On each side of a toy robot, one pin guides a rocking frame along its motor module. Start from the module's side face and measure outward.

- Inward lies a slot 6.5 mm deep, 8.0 mm high and 15.2 mm long. The pin moves 6 mm to and fro in it and rocks by 5 degrees, about once a second.
- Outward, at 8.7 mm, is the frame: 6.5 mm thick, with an 8.0 mm hole recessed 10.2 x 1.8 mm at both mouths. The pin must click in there by hand, stay, and come out again.

The pin also keeps frame and module apart. If a child holds the scoop down, each pin takes up to 49 N across the slot. No grease, household dust, 200,000 a year.

One end must snap and the other must slide dry, and acetal does both well.

The middle is a head 8.5 mm long, which fills the 8.7 mm gap with 0.2 mm to spare. It is a waist between two hexagon flanges of 12.2 mm. The inner flange is wider than the 8 mm slot, so it bears on the slot's edges and keeps the frame off the module.

The inner end is a plain round shank of 7.8 mm, 6.4 mm long, with nothing to catch. In the slot it has 0.2 mm in height, and 1.4 mm to spare over its stroke. Under 49 N, acting about 3.3 mm from the head, it bends with 160 N mm. The hollow shank has a section modulus of 35 mm³, so that is under 5 MPa.

The outer end is split into two tapered arms, whose barbs catch in the frame's far recess. Their bending under the 49 N is to be tested.

CAD program (FreeCAD, mm):

```python
"""Slide pin. The origin is the middle of its head, 4.45 mm outward from the module's side face; +z points outward, to the frame."""

import FreeCAD as App
import Part
from FreeCAD import Vector
from math import cos, pi, radians, sin, sqrt, tan

PITCH = 15
THICK = 6.5  # beams and plates
HEAD = PITCH - THICK  # a pin's head and a plate make up one pitch
RIB_DRAFT = 0.6
EDGE_R = 0.4
HOLE_D = 8
RECESS_DEEP = 1.8
LAND_END = THICK - RECESS_DEEP  # where a barb finds its hold
PEG_D, PEG_BORE, PEG_SPLIT = 7.8, 5.6, 2.8
PEG_TIP_D, PEG_TIP, PEG_SHORT, PEG_ROOT = 7.4, 0.6, 0.1, 0.3
PEG_WINDOW, PEG_WINDOW_R, PEG_FOOT_R = (4.8, 5.8), 0.8, 1
BARB_RAMP, BARB_LAND = 40, 0.15  # the back of a barb is a ramp too, so that the kit comes apart again
PEG_BARB = 0.3
FLANGE_AF = 12.2
FLANGE = 1.5
WAIST_AF = 9
O, X, Y, Z = Vector(0, 0, 0), Vector(1, 0, 0), Vector(0, 1, 0), Vector(0, 0, 1)


def hexagon(af, z, height):
    """A hexagonal prism up from z, af across its flats, with a corner on +x."""
    r = af / sqrt(3)
    points = [Vector(r * cos(k * pi / 3), r * sin(k * pi / 3), z) for k in range(6)]
    return Part.Face(Part.makePolygon(points + points[:1])).extrude(Z * height)


def barb(reach, catch, crest, end, lead_in):
    """One arm's barb: the peg's own round moved out along +x and back, so that its whole edge enters the hole at once."""
    out = reach + (HOLE_D - PEG_D) / 2
    # Lofted toward -x and turned round, which keeps the seam off the barb
    rounds = [
        Part.Wire([Part.makeCircle(PEG_D / 2, Vector(-x, 0, z))])
        for x, z in ((0, catch), (out, crest), (out, crest + BARB_LAND), (-lead_in, end))
    ]
    body = Part.makeLoft(rounds, True, True).rotated(O, Z, 180)
    half = Part.makeBox(PEG_D, 2 * PEG_D, 2 * THICK, Vector(PEG_SPLIT / 4, -PEG_D, 0))
    return body.common(half)


def shank(tip):
    """A smooth peg."""
    body = Part.makeCylinder(PEG_D / 2, tip - PEG_TIP + PEG_ROOT, Vector(0, 0, -PEG_ROOT))
    return body.fuse(Part.makeCone(PEG_D / 2, PEG_TIP_D / 2, PEG_TIP, Vector(0, 0, tip - PEG_TIP)))


def peg():
    """A split peg along +z. Its barbs point along x, and the pair of them catches in the far recess of the hole."""
    tip = THICK - PEG_SHORT
    # The length of a barb's back, from where it catches to its crest
    ramp = (PEG_BARB + (HOLE_D - PEG_D) / 2) / tan(radians(BARB_RAMP))

    # The round post with its flared foot
    r, foot_r, foot_z = PEG_D / 2, PEG_D / 2 + PEG_FOOT_R, PEG_FOOT_R - PEG_ROOT
    a = Vector(0, 0, -PEG_ROOT)
    b = Vector(foot_r, 0, -PEG_ROOT)
    mid = Vector(foot_r - PEG_FOOT_R * sqrt(0.5), 0, foot_z - PEG_FOOT_R * sqrt(0.5))
    c = Vector(r, 0, foot_z)
    d = Vector(r, 0, LAND_END)
    e = Vector(0, 0, LAND_END)
    outline = Part.Wire([
        Part.LineSegment(a, b).toShape(),
        Part.Arc(b, mid, c).toShape(),
        Part.LineSegment(c, d).toShape(),
        Part.LineSegment(d, e).toShape(),
        Part.LineSegment(e, a).toShape(),
    ])
    post = Part.Face(outline).revolve(O, Z, 360).rotated(O, Z, 90)

    arm = barb(PEG_BARB, LAND_END, LAND_END + ramp, tip, (PEG_D - PEG_TIP_D) / 2)
    body = post.multiFuse([arm, arm.rotated(O, Z, 180)]).removeSplitter()

    # The window and the split above it
    foot, top, high = PEG_WINDOW[0] / 2, PEG_WINDOW[1] / 2, LAND_END - EDGE_R
    points = [Vector(x, -PEG_D, z) for x, z in ((-foot, 0), (foot, 0), (top, high), (-top, high))]
    window = Part.Face(Part.makePolygon(points + points[:1])).extrude(Y * (2 * PEG_D))
    window = window.makeFillet(PEG_WINDOW_R, [edge for edge in window.Edges if edge.BoundBox.YLength > PEG_D])
    split = Part.makeBox(PEG_SPLIT, 2 * PEG_D, 2 * tip, Vector(-PEG_SPLIT / 2, -PEG_D, 0))
    return body.cut(window.fuse(split).removeSplitter()).removeSplitter()


def spool():
    """A pin's head: two hexagon flanges and a waist, from z = 0 down."""
    prism = hexagon(FLANGE_AF, -PITCH, 2 * PITCH)
    w, slope = FLANGE_AF, FLANGE_AF * tan(radians(RIB_DRAFT))
    flanges = []
    for z in (0, FLANGE - HEAD):
        # Thickest at y = 0, with draft to both sides
        points = [
            Vector(-w, y, h)
            for y, h in (
                (-w, z - slope),
                (-w, z - FLANGE + slope),
                (0, z - FLANGE),
                (w, z - FLANGE + slope),
                (w, z - slope),
                (0, z),
            )
        ]
        flange = Part.Face(Part.makePolygon(points + points[:1])).extrude(X * (2 * w))
        flanges.append(flange.common(prism))
    waist = hexagon(WAIST_AF, FLANGE / 2 - HEAD, HEAD - FLANGE)
    return waist.multiFuse(flanges).removeSplitter()


def peg_bore(length, mouth=PEG_BORE):
    """The hollow of a peg, which widens from z = 0 to its mouth."""
    bore = Part.makeCone(mouth / 2 - length * tan(radians(RIB_DRAFT)), mouth / 2, length)
    return bore.rotated(O, Z, 90)


head = spool().translated(Z * (HEAD / 2))
upper = peg().translated(Z * (HEAD / 2))
lower = shank(THICK - PEG_SHORT).translated(Z * (HEAD / 2)).rotated(O, X, 180)
bore = peg_bore(HEAD / 2 + THICK)

pin = head.multiFuse([upper, lower]).removeSplitter()
result = pin.cut(bore).cut(bore.rotated(O, X, 180)).removeSplitter()
Part.show(result)
```
